The tube that shelters a zoom camera outdoors and tilts with it; 60 a year. Datum: the tilt axis in the tube's middle plane; x forward, y toward the robot's head, z up, in mm.

- A front frame and a rear cap close it, each on a gasket, at x 147 and x -139. Each has four M4 screws at (y ±64, z 51) and (y ±60, z -33), which reach 9 mm in.
- A flange on the tilt shaft, 110 mm across, meets its side at y 80. It has a 29.9 mm spigot, 4 mm long, with the camera's cable through it, and four M5 screws at x ±42, z ±10.
- The camera slides in from the front: a 100 mm hood centred at z 22, and a carrier 72 mm wide down to z -56.
- The tilt drive can give 18 Nm if the tube is blocked.
- Rain and sun; a sun shield may be slid on later.

The same section is needed along the whole 286 mm, with screw ports at both ends. Extruded 6063-T6 gives walls, ports and grooves in one pass, without the seam of folded sheet. The yearly need is only 17 m, so one batch lasts for years.

The section is a half round of 80 mm radius on a box with cut lower corners, 160 x 167 mm. The round follows the camera's hood, and the box makes room for the carrier. The wall is 2.2 mm.

Both flanks are 5.5 mm thick over a height of 40 mm. On the head's side this gives the M5 threads their length. A 30 mm hole there centres the flange's spigot and lets the cable through. If the tube is blocked, 18 Nm on screws 43 mm from the axis is about 105 N each.

The four ports are drilled and tapped M4 at both ends. A groove in each flank, 4 mm high and 3 mm deep, takes the sun shield. On the head's side the flange covers the groove from x -52 to 52, so a shield with a full-length foot there can't be slid on. That foot may be 84 mm long at most, between the rear cap and the flange, and the rest of that edge must stay above z 55. The shield then slides on from the back, with the cap off.

The same groove leads rain under the flange, to within 2 mm of the 30 mm hole. So the flange is laid in non-setting sealant, which also fills the groove under it from rim to rim. The four M5 holes go through the wall, so their screws are set in threadlocker. The tube can still be taken off; both are renewed when it goes back on.

CAD program (CadQuery, mm):

```python
"""Right housing."""

from math import atan2, cos, degrees, sin
import cadquery as cq

HOUSING_Y = 199
SHELL_R, SHELL_FLAT, SHELL_BOTTOM, SHELL_FOOT, SHELL_WALL = 80, 22, 65, 50, 2.2
SHELL_FRONT = 147
SHELL_BACK = -139
SHELL_L = SHELL_FRONT - SHELL_BACK
SLOT_Z = 19
PORTS = [(s * y, z) for s in (-1, 1) for y, z in ((64, 51), (60, -33))]
PITCH = {3: 0.5, 4: 0.7, 5: 0.8, 6: 1, 8: 1.25, 10: 1.5, 12: 1.75, 16: 2}


def section():
    """The plane of the housing's section, at its back end."""
    return cq.Workplane("YZ", origin=(SHELL_BACK, 0, 0))


def tap(m, depth):
    """Blind thread along +X, with the core drilled three pitches on."""
    core, deep = round(m - PITCH[m], 1), depth + 3 * PITCH[m]
    return (
        cq.Workplane("XY")
        .polyline([(0, 0), (0, m / 2), (depth, m / 2), (depth, core / 2), (deep, core / 2), (deep + 0.3 * core, 0)])
        .close()
        .revolve(360, (0, 0, 0), (1, 0, 0))
    )


def shell_outline(off=0):
    """A camera housing's section: a half round on a chamfered box, drawn in by off."""
    outline = (
        section()
        .moveTo(-SHELL_FOOT, -SHELL_BOTTOM)
        .lineTo(SHELL_FOOT, -SHELL_BOTTOM)
        .lineTo(SHELL_R, -SHELL_FLAT)
        .lineTo(SHELL_R, SHELL_FLAT)
        .threePointArc((0, SHELL_FLAT + SHELL_R), (-SHELL_R, SHELL_FLAT))
        .lineTo(-SHELL_R, -SHELL_FLAT)
        .close()
    )
    if off:
        outline = outline.offset2D(-off, "intersection")
    return outline.extrude(SHELL_L).edges("|X").filter(lambda e: e.Center().z < 0).fillet(max(6 - off, 3.5))


def flank_bars(width, height, z, r):
    """Rounded bars along both flanks."""
    return (
        section()
        .pushPoints([(s * SHELL_R, z) for s in (-1, 1)])
        .rect(width, height)
        .extrude(SHELL_L)
        .edges("|X")
        .fillet(r)
    )


def shell_room(wall):
    """The room inside it, round the four screw ports and the thick flanks."""
    room = shell_outline(wall)
    for y, z in PORTS:
        if z > 0:
            way = atan2(z - SHELL_FLAT, y)
        else:
            way = atan2(SHELL_FOOT - SHELL_R, (SHELL_BOTTOM - SHELL_FLAT) * y / abs(y))
        room = room.cut(
            section()
            .center(y + 8 * cos(way), z + 8 * sin(way))
            .slot2D(16 + 9, 9, degrees(way))
            .extrude(SHELL_L)
        )
    return room.cut(flank_bars(11, 40, 4, 2))


def make_right_housing():
    tube = shell_outline().cut(shell_room(SHELL_WALL))
    tube = tube.cut(flank_bars(6, 4, SLOT_Z, 0.5))  # groove for a sun shield

    back_tap = tap(4, 12)
    front_tap = back_tap.mirror("YZ")
    for y, z in PORTS:
        tube = tube.cut(front_tap.translate((SHELL_FRONT, y, z)))
        tube = tube.cut(back_tap.translate((SHELL_BACK, y, z)))

    # the flange is laid in sealant, which also fills the groove under it
    flank = cq.Workplane("XZ", origin=(0, SHELL_R, 0))
    tube = tube.cut(flank.circle(30 / 2).extrude(6))
    flank = cq.Workplane("XZ", origin=(0, SHELL_R, 0))
    return tube.cut(flank.rarray(84, 20, 2, 2).circle(5 / 2).extrude(6))


result = make_right_housing()
```
